- Outer shell for the chest of an upright street robot; 100 a year. It keeps rain off the electronics and carries a side pod on each flank.
- Datum: neck axis and floor; front is −y.
- Below: an oval shoulder, 404 × 532 mm, 725 mm up at the axis and falling 8.5° to the front. The shell laps over it on a sealing strip.
- Above: a frame ring, top face at 1,164 mm, falling 14.5° to the front. Six M4 threads at (±50, −145), (±112, 0), (±50, 165) in its plane. A collar, 310 × 462 mm inside, laps over the shell's top.
- Through the top stand a 78 mm housing on the axis and a 42 mm motor 81 mm behind it.
- Frames of 173 × 293 mm fit flush: screen at y −247, z 940, leaning back 7.5°; hatch at y 249, z 965, leaning 4°.
- Each pod: five 4.2 mm screws from inside, at (y, z) = (25, 1118), (−38, 970), (52, 985), (−5, 905), (−42, 835); one 18 mm cable grommet at (8, 985).
- Someone may lean on a pod with 150 N.

This is a large closed shape at only 100 a year, so I vacuum form it in ASA, which stands sunlight, and trim it on a router. The oval shrinks from 416 × 544 mm at the hem to 304 × 456 mm at the top. That is about 7° of taper at the front and sides and 4° at the back, so the shell comes off its tool. In plan, both ends leave 3 mm all round to the neighbouring shell for the sealing strip. Across the sloping, rounded edges the gap closes to about 1.7 mm at the front, so the strip must squeeze down to that there.

The wall is 3 mm after forming, with an 8 mm radius round the top edge. The sheet has to be much thicker, because flanks and top together measure about 0.75 m² over a footprint of 0.19 m². With 100 mm of free sheet round the hem, 0.46 m² stretches to 1.02 m², or 2.2 times, so an 8 mm sheet ends at 3.6 mm on average. It is blown into a bubble before the tool rises, so that the flanks thin no more than they must, and the first shell is gauged for 3 mm there. The top stays on as a flange: it lies on the frame ring, takes six 4.5 mm holes and stiffens the shell. Its 190 × 250 mm opening clears the housing and the motor.

Both windows are 174 × 294 mm, which leaves 0.5 mm all round the frames for adhesive. They are cut square to each frame's own lean. Each flank has five 4.5 mm holes and one of 18 mm, drilled square to the skin so that screw heads and grommet seat flat.

The model, in CadQuery:

```python
"""Torso."""

import math
import cadquery as cq

WALL = 3
SHELL_EDGE = 8
TORSO = ((723, 8.5, 208, 281, 263, 2.5), (1167, 14.5, 152, 225, 231, 2.6))
TORSO_OPENING = (190, 250, 40, 10)
TORSO_SCREWS = [(s * x, y) for x, y in ((50, -145), (112, 0), (50, 165)) for s in (-1, 1)]
WINDOW = (174, 294)
WINDOW_R = 6
SCREEN_AT = (0, -247, 940)
SCREEN_LEAN = 7.5
HATCH_AT = (0, 249, 965)
HATCH_LEAN = 4
SHOULDER_SCREWS, FOREARM_SCREWS, POD_CABLE, POD_HOLE = ((25, 1118), (-38, 970), (52, 985)), ((-5, 905), (-42, 835)), (8, 985), 18


def tan(degrees):
    return math.tan(math.radians(degrees))


def polar(radius, degrees):
    return radius * math.cos(math.radians(degrees)), radius * math.sin(math.radians(degrees))


def seam(row, lift=0):
    """The plane of an oval seam."""
    normal = cq.Vector(0, -tan(row[1]), 1).normalized()
    return cq.Plane(cq.Vector(0, 0, row[0]) + normal * lift, xDir=(1, 0, 0), normal=normal)


def facing(bearing, origin=(0, 0, 0), lean=0):
    """An upright plane that looks outward, so many degrees from the front toward the robot's left."""
    c, s = polar(1, bearing)
    return cq.Plane(origin, xDir=(c, s, 0), normal=(s, -c, tan(lean)))


def oval(z, slope, half, front, rear, fullness):
    points = []
    for k in range(48):
        c, s = polar(1, 90 + 7.5 * k)
        r = (abs(c) ** fullness + abs(s) ** fullness) ** (-1 / fullness)
        y = (rear - front) / 2 + (rear + front) / 2 * r * s
        points.append(cq.Vector(half * r * c, y, z + y * tan(slope)))
    return points


def skin(inset, edge):
    """The solid body within the shell's outer face, or inset from it; it runs on below the lowest seam."""
    low, high = [oval(*row) for row in TORSO]
    sections = []
    for ring, plane in ((low, seam(TORSO[0], -110)), (high, seam(TORSO[1], -inset))):
        points = []
        for i in range(48):
            rise = high[i] - low[i]
            p = ring[i] - (ring[(i + 1) % 48] - ring[i - 1]).cross(rise).normalized() * inset
            points.append(p + rise * ((plane.origin - p).dot(plane.zDir) / rise.dot(plane.zDir)))
        ways = [(points[(i + 1) % 48] - points[i - 1]) * (2 / 3) - (points[(i + 2) % 48] - points[i - 2]) * (1 / 12) for i in range(48)]
        sections.append([
            cq.Edge.makeSpline(
                [points[(i + k) % 48] for k in range(5)],
                tangents=[ways[i], ways[(i + 4) % 48]],
                parameters=[0, 1, 2, 3, 4],
                scale=False,
            )
            for i in range(2, 48, 4)
        ])
    sides = [cq.Face.makeRuledSurface(a, b) for a, b in zip(*sections)]
    ends = [cq.Face.makeFromWires(cq.Wire.assembleEdges(edges)) for edges in sections]
    body = cq.Solid.makeSolid(cq.Shell.makeShell(sides + ends))
    return cq.Workplane(obj=body).faces(">Z").edges().fillet(edge)


def spot(body, side, y, z):
    """The plane that touches the shell's outside at that place."""
    start = cq.Vector(800 * side, y, z)
    inside = cq.Edge.makeLine(start, cq.Vector(0, y, z)).intersect(body)
    point = min((v.Center() for v in inside.Vertices()), key=lambda p: (p - start).Length)
    normal = body.facesIntersectedByLine(start, cq.Vector(-side, 0, 0))[0].normalAt(point)
    return cq.Plane(point, xDir=cq.Vector(0, 0, 1).cross(normal), normal=normal)


def prism(plane, width, height, radius, start, end, at=(0, 0)):
    """A block with rounded corners."""
    return (
        cq.Workplane(plane)
        .workplane(offset=start)
        .center(*at)
        .rect(width, height)
        .extrude(end - start)
        .edges(cq.selectors.ParallelDirSelector(plane.zDir))
        .fillet(radius)
    )


def pegs(plane, d, start, end, places=((0, 0),)):
    return cq.Workplane(plane).workplane(offset=start).pushPoints(list(places)).circle(d / 2).extrude(end - start)


SCREEN_PLANE = facing(0, SCREEN_AT, SCREEN_LEAN)
HATCH_PLANE = facing(180, HATCH_AT, HATCH_LEAN)

# A formed shell, trimmed at its lowest seam
outside = skin(0, SHELL_EDGE)
room = skin(WALL, SHELL_EDGE - WALL)
below = cq.Workplane(seam(TORSO[0])).rect(1000, 1000).extrude(-200)
part = outside.cut(room).cut(below)

top = seam(TORSO[-1])
width, height, radius, shift = TORSO_OPENING
part = part.cut(prism(top, width, height, radius, -8, 2, at=(0, shift)))

for plane in (SCREEN_PLANE, HATCH_PLANE):
    part = part.cut(prism(plane, *WINDOW, WINDOW_R, -40, 10))

for places, d in ((SHOULDER_SCREWS + FOREARM_SCREWS, 4.5), ((POD_CABLE,), POD_HOLE)):
    for side in (-1, 1):
        for y, z in places:
            part = part.cut(pegs(spot(outside.val(), side, y, z), d, -8, 3))

part = part.cut(pegs(top, 4.5, -8, 2, TORSO_SCREWS))

result = part
```
